A toothed belt turns the ball screw nut that lifts a robot's tool shaft. Design the pulley on the nut.

- Belt: HTD 5M, 9 mm wide, driven by a 30-tooth pulley with cheeks. The nut must turn 1.2 times slower than the motor.
- Datum: the nut's end face, z away from the nut. The belt's middle runs at z = 4.
- The nut's body is 47.98 mm across and has six M3 threads, 8 mm deep, on a 41 mm circle in that face.
- A 31 mm neck of another nut passes through the middle and turns at its own speed.
- A fixed plate lies at z = -2.5, and another turning pulley starts at z = 10.
- Peak belt pull 40 N; up to 3,630 rpm, when the shaft lifts and turns at full speed together.
- 800 a year.

The ratio fixes the teeth: 30 × 1.2 = 36, which makes the pulley 56.2 mm across its tips.

There are 12.5 mm between the fixed plate and the next pulley. The pulley is 11 mm wide, from z = -1.5 to 9.5, and leaves 1 mm and 0.5 mm. The 1.5 mm that reach back over the nut form a 48 mm recess, which centres the pulley on the nut's body. Between recess and tooth roots 1.9 mm of metal remain, or 1.4 mm at the chamfered mouth, enough for a 40 N pull.

The 32 mm bore clears the turning neck by 0.5 mm. Six M3 screws sit in counterbores 3.3 mm deep, so their 3 mm heads can't touch the neighbour. The motor's pulley has cheeks and guides the belt, so this one needs none.

It is turned from 6061 bar, which keeps its inertia low, and the teeth are then milled.

The part in CadQuery (millimetres):

```python
"""Nut pulley; z = 0 is its end over the nut, 1.5 mm behind the nut's end face, which is the brief's z = 0."""

import math
import cadquery as cq

LEAD_IN = 0.5
CLEAR = {3: 3.4, 4: 4.5, 5: 5.5, 6: 6.6}
NUT_SHOULDER_D = 48
PULLEY_PCD = 41
PULLEY_SCREWS = 6
HTD5 = dict(pitch=5, under=0.57, groove_r=1.6, depth=2.2, tip_r=0.48, flank=6)
PULLEY_W = 11
PULLEY_RECESS = 1.5
PULLEY_BORE = 32
NUT_TEETH = 36
HEAD_SEAT_D = 6.35


def pitch_r(teeth, form):
    return teeth * form["pitch"] / (2 * math.pi)


def toothed(teeth, form, width):
    """A pulley's body: grooves with a round root, open flanks and rounded tips."""
    tip, r, flank = pitch_r(teeth, form) - form["under"], form["groove_r"], math.radians(form["flank"])
    low = (-r * math.sin(flank), r * math.cos(flank))
    high = (low[0] + r * math.cos(flank), low[1] + r * math.sin(flank))
    groove = (
        cq.Workplane("XY")
        .moveTo(*low)
        .threePointArc((-r, 0), (low[0], -low[1]))
        .lineTo(high[0], -high[1])
        .lineTo(*high)
        .close()
        .extrude(width)
        .val()
    )
    return (
        cq.Workplane("XY")
        .circle(tip)
        .extrude(width)
        .polarArray(tip - form["depth"] + r, 0, 360, teeth)
        .cutEach(lambda loc: groove.moved(loc))
        .edges("|Z")
        .filter(lambda e: math.hypot(e.Center().x, e.Center().y) > tip - 0.001)
        .fillet(form["tip_r"])
    )


def bore(d, depth):
    """A bore with its lead-in, sunk upwards from z = 0."""
    r = d / 2
    return (
        cq.Workplane("XZ")
        .polyline([(0, 0), (r + LEAD_IN, 0), (r, LEAD_IN), (r, depth), (0, depth)])
        .close()
        .revolve(360, (0, 0), (0, 1))
    )


PULLEY_GRIP = 6.2  # under its screws' heads

pulley = (
    toothed(NUT_TEETH, HTD5, PULLEY_W)
    .cut(cq.Workplane("XY").circle(PULLEY_BORE / 2).extrude(PULLEY_W))
    .cut(bore(NUT_SHOULDER_D, PULLEY_RECESS))
    .faces(">Z")
    .workplane(origin=(0, 0, PULLEY_W))
    .polarArray(PULLEY_PCD / 2, 0, 360, PULLEY_SCREWS)
    .cboreHole(CLEAR[3], HEAD_SEAT_D, PULLEY_W - PULLEY_RECESS - PULLEY_GRIP)
)

result = pulley
```
